This is the upper half of the case for a quadcopter's camera, and it hangs from the battery door. With the origin on the middle plane of the camera's board (0.8 mm thick, 16.5 mm wide, y = -16.5 to 12.5, lens toward +y), two door posts of 3.2 mm end at z = 1.5 over board holes at (±5, 2), and 1.4 mm screws come up through them; the lower half meets it at z = 0. A 6 mm lens barrel, tilted 15° down, looks out near y = 19 from a holder 7 mm wide that rises to z = 4.8 at y = 12.5, a socket 5.5 mm long and 3.2 mm high takes its plug from +x at y = 9, and an 11 x 1 mm memory card enters from the rear just above the board. The door's underside lies at z = 6.6, with ribs 11.4 mm either side of the middle; loads are slight, and we need 100,000 a year.

The case has to clamp the board, keep fingers off it and leave three openings. ABS, injection moulded with a 1.1 mm wall, is stiff enough at this size. Splitting it at the board's middle plane puts the lens and plug openings on the seam, where both halves form them without side cores.

The outside is 22 mm wide, 38 mm long and 6 mm high above the seam, which clears the door by 0.6 mm and slips between its ribs. Between y = -8 and y = 4 it rises to 6.3 mm, and it keeps that height toward the front. At 6 mm the inside of the roof would lie at z = 4.78 over the rear corners of the lens holder, which reach 4.81, and the case would bear on the holder. The rise frees the holder by about 0.25 mm and still leaves 0.3 mm to the door.

Two wells, 3.3 mm at the floor, take the door's posts. Each floor is 1.1 mm thick and ends at z = 0.4, exactly on the board's upper face, so the screws that hold the case to the door also clamp the board. No further fasteners are needed.

At the front half of a 6.8 mm opening clears the barrel, by 0.1 mm where its tilt brings it nearest. At the rear a slot 11.6 mm wide, up to z = 2, lets the card be pulled without opening the case.

CAD program (CadQuery, mm):

```python
"""Camera top."""

import math
import cadquery as cq

DRAFT = 1.0
CLEAR_D = 1.6
WELL_D = 3.2
SOCKET_W = 3.2
SOCKET_H = 4.2
CAMERA = [(-19, -10, 10, -5.5, 5.5, 3.2, 0), (-8, -11, 11, -6.2, 6, 3.2, 0), (4, -11, 11, -6.8, 6.3, 3.2, 0), (19, -9, 9, -6.8, 6.3, 3, 0)]  # higher at the front, to clear the lens holder
CAMERA_ENDS = 3.5
CAMERA_BOARD_T = 0.8
BARREL_D = 6
CAMERA_SCREWS = [(-5, 2), (5, 2)]
CAMERA_WALL = 1.1
CAMERA_SEAT = CAMERA_BOARD_T / 2 + CAMERA_WALL
CAMERA_PORT_AT, CARD = (6.4, 9), (11, 15, 1)  # the camera's own socket; microSD card


def section(x, y0, y1, z0, z1, n, mid, slope):
    """The outline across X at x: y0 to y1 wide at height mid, z0 to z1 high. n: 2 an ellipse, 3 full."""
    y, half, edges = (y0 + y1) / 2, (y1 - y0) / 2, []
    for high in (z1 - mid, z0 - mid):
        lean = min(slope * abs(high), 0.6 * half)
        turns = [k * math.pi / 400 for k in range(401)]
        rise = [abs(math.sin(t)) ** (2 / n) if 0 < k < 400 else 0 for k, t in enumerate(turns)]
        fine = [cq.Vector(x, y + (half - lean * r) * math.copysign(abs(math.cos(t)) ** (2 / n), math.cos(t)), mid + high * r) for t, r in zip(turns, rise)]
        run = [0]
        for a, b in zip(fine, fine[1:]):
            run.append(run[-1] + (b - a).Length)
        points = [fine[0]]
        for k in range(1, 12):
            s = run[-1] * k / 12
            i = max(j for j, r in enumerate(run) if r <= s)
            points.append(fine[i] + (fine[i + 1] - fine[i]) * ((s - run[i]) / (run[i + 1] - run[i])))
        points.append(fine[-1])
        ways = [cq.Vector(0, 0, math.copysign(run[-1] / 12, way * high)) for way in (1, -1)]
        edges.append(cq.Edge.makeSpline(points, tangents=ways, parameters=list(range(13)), scale=False))
    return cq.Wire.assembleEdges(edges)


def rounded(row, depth):
    """Rows that close an end over depth: flat, with an edge of that radius."""
    x, y0, y1, z0, z1, n, mid = row
    out = []
    for f in (0.12, 0.2, 0.3, 0.4, 0.5, 0.6, 0.7, 0.8, 0.87, 0.93, 0.97, 0.99, 1):
        edge = abs(depth) * (1 - f)
        out.append((x + depth * (1 - math.sqrt(1 - f * f)), y0 + edge, y1 - edge, z0 + edge, z1 - edge, n, mid))
    return out


def resampled(rows, steps, count):
    """Rows at even steps, on curves that pass through the given ones and never overshoot them."""
    rates = [[(v - u) / h for u, v in zip(a, b)] for a, b, h in zip(rows, rows[1:], steps)]
    slopes = [rates[0], *([2 * p * q / (p + q) if p * q > 0 else 0 for p, q in zip(a, b)] for a, b in zip(rates, rates[1:])), rates[-1]]
    out = []
    for i in range(count):
        s, k = i * sum(steps) / (count - 1), 0
        while k < len(steps) - 1 and s > steps[k]:
            s, k = s - steps[k], k + 1
        t, h = s / steps[k], steps[k]
        out.append([(1 + 2 * t) * (1 - t) ** 2 * a + t * (1 - t) ** 2 * h * p + t * t * (3 - 2 * t) * b + t * t * (t - 1) * h * q for a, b, p, q in zip(rows[k], rows[k + 1], slopes[k], slopes[k + 1])])
    return out


def body(rows, inset=0.0, ends=CAMERA_ENDS, count=28):
    """A smooth solid along X through rows, with draft from its widest line; with inset, the same so much smaller all round."""
    def slope(rows, k, i):
        a, b = rows[max(k - 1, 0)], rows[min(k + 1, len(rows) - 1)]
        return (b[i] - a[i]) / (b[0] - a[0])

    rows = [(r[0], *(r[i] + inset * math.hypot(1, slope(rows, k, i)) * (1 if i % 2 else -1) for i in range(1, 5)), *r[5:]) for k, r in enumerate(rows)]
    for way in (1, -1):
        first, *rest = rows[::way]
        first = (first[0] + way * inset, *first[1:])
        rows = (rounded(first, way * (ends - inset)) + rest)[::way]
    steps = [math.hypot(b[0] - a[0], max(abs(v - u) for u, v in zip(a[1:5], b[1:5]))) for a, b in zip(rows, rows[1:])]
    rows = resampled(rows, steps, count)
    steep = [min(math.hypot(1, max(abs(slope(rows, k, 1)), abs(slope(rows, k, 2)))), 4) for k in range(count)]
    return cq.Solid.makeLoft([section(*r, math.tan(math.radians(1.5)) * s) for r, s in zip(rows, steep)])


def pegs(d, tip, root):
    """Cored holes along z at the screws: d across at the tip, growing toward the root."""
    cone = cq.Solid.makeCone(d / 2, d / 2 + (root - tip) * math.tan(math.radians(DRAFT)), root - tip, cq.Vector(0, 0, tip), cq.Vector(0, 0, 1))
    return cq.Workplane("XY").pushPoints(CAMERA_SCREWS).eachpoint(lambda loc: cone.moved(loc))


def drafted(x, y, length, width, tip, root):
    """A block along z: length by width at its tip, growing toward its root."""
    more = (tip - root) * math.tan(math.radians(DRAFT))
    return cq.Workplane("XY", origin=(x, y, root)).rect(length + 2 * more, width + 2 * more).extrude(tip - root, taper=DRAFT)


def camera_form(inset):
    above = cq.Workplane("XY", origin=(0, 0, -inset / 2)).box(60, 60, 20, centered=(True, True, False))
    return cq.Workplane(obj=body(CAMERA, inset)).rotate((0, 0, 0), (0, 0, 1), 90).intersect(above)


# the wells' floors press the camera's board onto the lower half
room = camera_form(CAMERA_WALL).cut(pegs(WELL_D + 0.1 + 2 * CAMERA_WALL, CAMERA_BOARD_T / 2, 8))

half = (
    camera_form(0)
    .cut(room)
    .cut(pegs(WELL_D + 0.1, CAMERA_SEAT, 8))
    .cut(cq.Workplane("XY").pushPoints(CAMERA_SCREWS).circle(CLEAR_D / 2).extrude(8))
)

# Openings on the case's seam: for the lens, the plug and the microSD card
lens = cq.Workplane("XZ", origin=(0, CAMERA[-1][0] + 2, 0)).circle((BARREL_D + 0.8) / 2).extrude(5)
plug = drafted(CAMERA_PORT_AT[0] + SOCKET_H - 0.3, CAMERA_PORT_AT[1], 3.6, 5.9, SOCKET_W / 2 + 0.2, -1)
card = drafted(0, CAMERA[0][0], CARD[0] + 0.6, 4, 2, -1)

result = half.cut(lens).cut(plug).cut(card)
```
